This is the foot of a floor-mounted robot arm; 400 a year. Datum: the waist axis at floor level, x forward, z up.

- Floor: M16 bolts at 322 and 282 mm ahead, and at 270 and 228 mm out at 110° to each side. A 25 mm guide sleeve, 12 deep, sits at the outer bolt of each pair.
- Waist reducer: flange face at z 240, pilot 250 reaching down to z 224, sixteen M10 on a 278 circle.
- Crash pin, hung from the turning frame: 18 mm thick, lower end at z 264, 240 mm from the axis, at x 238, y −30 with the waist at zero. It swings 24° to each side about a screw along x at z 335, so that the waist can turn 180° each way. It must meet a stop near half a turn.
- Two rear panels at x −335, each 172 by 148, centred at y ±90, z 92. A 428 mm plate closes the underside.
- Zero gauge: with the waist at zero, its two 4 mm pins enter from ahead, one into the frame at x 238, y 12, z 301, one into this part at x 178, y 12, z 265.
- Earth: an M6 screw with a ring terminal, on the floor of the cable room at x −299, y 146.

Cables hang inside and rise through the reducer. Tilt reaches 7 kNm and waist torque 3 kNm. The frame sweeps above z 290. The floor plate is 800 by 700 mm. Grinding dust outside.

A hollow, stiff foot with cable room inside, 400 times a year, is a sand casting, here in ductile iron. One large core forms the room and is held through the open underside and the rear windows. Smaller cores round the neck form its outside, which lies 23 mm in under the flange and would lock the pattern in the sand.

The skirt is about 480 mm across and narrows to a 270 mm neck with 15 mm of wall. A cable way opens the neck's rear. Even without the walls round that opening, 7 kNm bends the neck to 7,000 Nm / 460 cm³ = 15 MPa. Twelve ribs, 26 wide, stiffen the shoulder where the skirt turns into the neck.

The three feet are 38 thick, each with two gussets and a scoop between them that leaves room for the bolts. At the rear a post rises to z 275, so the crash pin overlaps it by 11 mm as it hangs, and by 8.5 mm once it has swung 24° and takes the blow: its lower edge is then at z 335 − 71 cos 24° − 9 sin 24° = 266.5. A gusset below spreads the blow over the roof. Milling from below, above and behind finishes every joint face.

CAD program (CadQuery, mm):

```python
"""Base."""

import math
import cadquery as cq


class Bolts:  # axis: the side of the heads; at: the joint face
    def __init__(self, axis, at, points, d, length, grip):
        self.axis, self.at, self.points, self.d, self.length, self.grip = axis, at, points, d, length, grip


class Seat:  # a bore that opens toward axis
    def __init__(self, axis, top, floor, d):
        self.axis, self.top, self.floor, self.d = axis, top, floor, d


class Holes:
    def __init__(self, axis, top, floor, d, points):
        self.axis, self.top, self.floor, self.d, self.points = axis, top, floor, d, points


def polar(r, angle):
    return r * math.cos(math.radians(angle)), r * math.sin(math.radians(angle))


def circle_of(r, count, start=0):
    return [polar(r, start + k * 360 / count) for k in range(count)]


def four(a, b, centre=(0, 0)):
    return [(centre[0] + i * a / 2, centre[1] + j * b / 2) for i, j in ((-1, -1), (1, -1), (1, 1), (-1, 1))]


def oblong(u0, u1, v0, v1, r=0):
    return [(u0, v0, r), (u1, v0, r), (u1, v1, r), (u0, v1, r)]


STOCK = 3  # machining stock on castings
LEAD = -0.5  # lead-in chamfer
PITCH = {3: 0.5, 4: 0.7, 5: 0.8, 6: 1, 8: 1.25, 10: 1.5, 12: 1.75, 14: 2, 16: 2}
EARTH_LUG = 1.5  # a ring terminal with its toothed washer
WAIST_FACE, FOOT_TOP, BASE_REAR, POST_TOP = 240, 38, -335, 275
BASE_PROFILE = [(0, -STOCK), (242, -STOCK), (238, 96, 12), (222, 125, 6), (135, 154, 8), (135, 206, 10), (158, 224, 3), (157, WAIST_FACE + STOCK), (0, WAIST_FACE + STOCK)]
SILL, SILL_TOP, BOTTOM_D, BOTTOM_SHEET = 197, 16, 428, 2  # a plate on a sill closes the base from below
BOTTOM_SEAT = Seat("-Z", 0, 6, BOTTOM_D + 2)
BOTTOM_BOLTS = Bolts("-Z", BOTTOM_SEAT.floor, circle_of(SILL + 9, 12, 15), 6, 12, BOTTOM_SHEET)
BASE_ROOM = [(0, -40), (SILL - 2, -40), (SILL, -STOCK), (SILL, SILL_TOP), (229.5, SILL_TOP), (227, 92, 12), (214, 116, 10), (120, 146, 14), (120, WAIST_FACE + STOCK), (117, 280), (0, 280)]
RIB_ANGLES, RIB_WIDTH = [s * a for s in (1, -1) for a in (19, 38, 57, 76, 93, 127)], 26
RIB = [(125, 120), (223, 118), (221, 140, 3), (125, 168)]
FEET = [(0, 343), (110, 300), (-110, 300)]  # angle, reach
FOOT_HALF, GUSSET_REACH, SCOOP_HALF, SCOOP_BACK = 67, 276, 49, 168
TOE, TOE_TOP = oblong(330, 359, -45, 45, 8), 14
FLOOR_HOLES = Holes("+Z", FOOT_TOP, -STOCK, 18.5, [(322, 0), (282, 0), *[polar(r, a) for a, _ in FEET[1:] for r in (270, 228)]])  # M16 bolts
SLEEVE_SEATS = Holes("-Z", 0, 12, 25, FLOOR_HOLES.points[::2])  # for guide sleeves
BOX_ROWS = [(-STOCK, BASE_REAR - 6, -150, 208), (178, BASE_REAR - 2, -156, 203), (205, BASE_REAR + 6, -165, 130)]  # z, rear, front, half width
BOX_WALL, PANEL_Y, PANEL_Z, PANEL_WIDTH, PANEL_HEIGHT, PANEL_SHEET, PANEL_LAP = 10, 90, 92, 172, 148, 4, 18
STOP_X = 238
STOP_Y = -30
STOP_GUSSET = [(200, 8, 72), (250, 6, 9)]  # z, half thickness, half length: it spreads a blow on the stop over the roof
PANEL_BOLTS = Bolts("-X", BASE_REAR, [p for s in (1, -1) for p in four(PANEL_WIDTH - PANEL_LAP, PANEL_HEIGHT - PANEL_LAP, (s * PANEL_Y, PANEL_Z))], 6, 12, PANEL_SHEET)
EARTH_BOLT = Bolts("+Z", BOX_WALL, [(BASE_REAR + 36, PANEL_Y + 56)], 6, 10, EARTH_LUG)
WAIST_BOTTOM = 224
WAIST_FACING = 318
WAIST_SEAT = Seat("+Z", WAIST_FACE, WAIST_BOTTOM - 2, 250)
WAIST_CASE_BOLTS = Bolts("+Z", WAIST_FACE, circle_of(139, 16, 11.25), 10, 30, 15)
MARK, MARK_DEPTH = 4, 5
WAIST_ZERO = Holes("+X", 178 + 1, 178 - MARK_DEPTH, MARK, [(12, POST_TOP - 10)])
PLANES = {"X": "YZ", "Z": "XY"}


def across(axis, along):
    return cq.Workplane(PLANES[axis[-1]]).workplane(offset=along)


def segments(outline):
    """The lines (start, None, end) and arcs (start, middle, end) of an outline."""
    corners = []
    for before, corner, after in zip([outline[-1], *outline], outline, [*outline[1:], outline[0]]):
        p, r = complex(*corner[:2]), corner[2] if len(corner) > 2 else 0
        a, b = ((complex(*q[:2]) - p) / abs(complex(*q[:2]) - p) for q in (before, after))
        half = math.acos(max(-1, min(1, (a / b).real))) / 2
        if r > 0 and abs(a + b) > 1e-6:
            leg = r / math.tan(half)
            corners.append((p + a * leg, p + (a + b) / abs(a + b) * (r / math.sin(half) - r), p + b * leg))
        else:
            corners.append((p, None, p))
    runs = [run for corner, following in zip(corners, [*corners[1:], corners[0]]) for run in (corner, (corner[2], None, following[0]))]
    return [tuple(None if p is None else (p.real, p.imag) for p in run) for run in runs if abs(run[2] - run[0]) > 1e-6]


def grown(outline, by):
    """The outline, which runs counterclockwise, moved outward."""
    moved = []
    for before, corner, after in zip([outline[-1], *outline], outline, [*outline[1:], outline[0]]):
        p, r = complex(*corner[:2]), corner[2] if len(corner) > 2 else 0
        a, b = (d / abs(d) for d in (p - complex(*before[:2]), complex(*after[:2]) - p))
        p += -1j * (a + b) * by / (1 + (b / a).real)
        moved.append((p.real, p.imag, r and max(r + math.copysign(1, (b / a).imag) * by, 0.5)))
    return moved


def sketch(outline, plane):
    runs = segments(outline)
    drawn = plane.moveTo(*runs[0][0])
    for _, middle, end in runs:
        drawn = drawn.threePointArc(middle, end) if middle else drawn.lineTo(*end)
    return drawn.close()


def turned(profile, centre=(0, 0)):
    plane = cq.Plane(origin=(*centre, 0), xDir=(-1, 0, 0), normal=(0, 1, 0))
    return sketch(profile, cq.Workplane(plane)).revolve(360, (0, 0), (0, 1))


def prism(outline, axis, start, end):
    return sketch(outline, across(axis, start)).extrude(end - start)


def lofted(rows):
    return cq.Workplane(obj=cq.Solid.makeLoft([sketch(outline, across("Z", z)).val() for z, outline in rows], True))


def drafted(outline, parting, end):
    """An outline drawn up from the parting to the end with 1.5 degrees of draft."""
    return lofted([(parting, outline), (end, grown(outline, -(end - parting) * math.tan(math.radians(1.5))))])


def rounds(axis, start, end, d, points=((0, 0),)):
    return across(axis, start).pushPoints(list(points)).circle(d / 2).extrude(end - start)


def drilled(body, holes):
    return body.cut(rounds(holes.axis, holes.top, holes.floor, holes.d, holes.points))


def around(body, angles):
    """Copies of a body, turned about the z axis."""
    return cq.Workplane().newObject([body.val().rotate((0, 0, 0), (0, 0, 1), angle) for angle in angles])


def thread_depth(bolts):
    return math.ceil(bolts.length - bolts.grip + 1.5 * PITCH[bolts.d])


def drill_depth(bolts):
    return thread_depth(bolts) + math.ceil(1.5 * PITCH[bolts.d] + 0.1)


def tapped(body, bolts, through=0):
    s = -1 if bolts.axis[0] == "-" else 1
    body = body.cut(rounds(bolts.axis, bolts.at, bolts.at - s * (through or thread_depth(bolts)), bolts.d, bolts.points))
    if not through:
        body = body.cut(rounds(bolts.axis, bolts.at, bolts.at - s * drill_depth(bolts), round(bolts.d - PITCH[bolts.d] + 0.001, 1), bolts.points))
    return body


def foot(reach):
    """A foot along +x with its two gussets, before the scoop between them."""
    plate = drafted([(200, -FOOT_HALF), (reach, -FOOT_HALF, 8), (reach, FOOT_HALF, 8), (200, FOOT_HALF)], -STOCK, FOOT_TOP)
    return plate.union(lofted([(FOOT_TOP - 6, oblong(190, GUSSET_REACH + 4, 2 - FOOT_HALF, FOOT_HALF - 2, 4)), (128, oblong(190, 216, 5 - FOOT_HALF, FOOT_HALF - 5, 4))]))


def scoop(wall):
    plan = [(SCOOP_BACK, -SCOOP_HALF, 44), (360, -SCOOP_HALF), (360, SCOOP_HALF), (SCOOP_BACK, SCOOP_HALF, 44)]
    return lofted([(FOOT_TOP - 2 * wall, grown(plan, wall)), (180, grown(plan, wall + 5))])


def base_outside():
    rib = lofted([(110, oblong(120, 230, -RIB_WIDTH / 2 - 1, RIB_WIDTH / 2 + 1)), (175, oblong(120, 230, 1 - RIB_WIDTH / 2, RIB_WIDTH / 2 - 1))])
    rib = rib.intersect(sketch(RIB, cq.Workplane("XZ")).extrude(RIB_WIDTH, both=True))
    body = turned(BASE_PROFILE).union(around(rib, RIB_ANGLES))
    for angle, reach in FEET:
        body = body.union(around(foot(reach), [angle]))
    return (
        body.union(drafted(TOE, -STOCK, TOE_TOP))
        .cut(around(scoop(0), [angle for angle, _ in FEET]))
        .union(lofted([(z, [(x, y, 20 if x == rear else 4) for x, y, _ in oblong(rear, front, -half, half)]) for z, rear, front, half in BOX_ROWS]))  # connector housing
        .union(drafted(oblong(-190, -110, -70, 70, 10), 120, 200))
        .union(drafted(oblong(125, 182, -26, 26, 6), FOOT_TOP + 110, WAIST_FACE - 1))  # calibration post
        .union(drafted(oblong(161, 179, -23, 23, 4), 220, POST_TOP))
        .union(drafted(oblong(-STOP_X - 28, -STOP_X + 28, -STOP_Y - 12, -STOP_Y + 12, 6), 200, POST_TOP))  # waist stop
        .union(lofted([(z, oblong(-STOP_X - x, -STOP_X + x, -STOP_Y - y, -STOP_Y + y, 3)) for z, x, y in STOP_GUSSET]))
    )


def panel_outline(side, lap=0):
    return oblong(side * PANEL_Y - PANEL_WIDTH / 2 + lap, side * PANEL_Y + PANEL_WIDTH / 2 - lap, PANEL_Z - PANEL_HEIGHT / 2 + lap, PANEL_Z + PANEL_HEIGHT / 2 - lap, 6)


def base_room():
    rear = BASE_REAR + BOX_WALL + 2
    room = (
        lofted([(z, oblong(rear, front - BOX_WALL, BOX_WALL - half, half - BOX_WALL, 12)) for z, (_, _, front, half) in zip((BOX_WALL, 170, 195), BOX_ROWS)])
        .cut(rounds("Z", 0, SILL_TOP, BOTTOM_SEAT.d + BOX_WALL))
        .union(turned(BASE_ROOM))
        .union(prism(oblong(-200, -100, -58, 58, 8), "Z", 100, 189))
        .cut(around(scoop(11), [angle for angle, _ in FEET]))
    )
    for side in (1, -1):
        room = room.union(prism(panel_outline(side, PANEL_LAP), "X", BASE_REAR - 20, rear + 5))
    return room


part = base_outside().cut(base_room())
part = part.cut(across("Z", 0).rect(2400, 2400).extrude(-20))
part = part.cut(across("X", BASE_REAR).rect(2400, 2400).extrude(-20))
part = part.cut(rounds("Z", WAIST_FACE, WAIST_FACE + 10, WAIST_FACING))

r, top, floor = WAIST_SEAT.d / 2, WAIST_SEAT.top, WAIST_SEAT.floor
part = part.cut(turned([(0, floor), (r, floor), (r, top + LEAD), (r - LEAD, top), (0, top)]))
part = part.cut(rounds(BOTTOM_SEAT.axis, BOTTOM_SEAT.top, BOTTOM_SEAT.floor, BOTTOM_SEAT.d))

part = tapped(part, WAIST_CASE_BOLTS)
part = tapped(part, BOTTOM_BOLTS)
part = tapped(part, PANEL_BOLTS, BOX_WALL + 2)
part = tapped(part, EARTH_BOLT, BOX_WALL)
part = drilled(part, FLOOR_HOLES)
part = drilled(part, WAIST_ZERO)

r, floor = SLEEVE_SEATS.d / 2, SLEEVE_SEATS.floor
for at in SLEEVE_SEATS.points:
    part = part.cut(turned([(0, 0), (r, 0), (r, floor), (0, floor + 0.6 * r)], at))

result = part
```
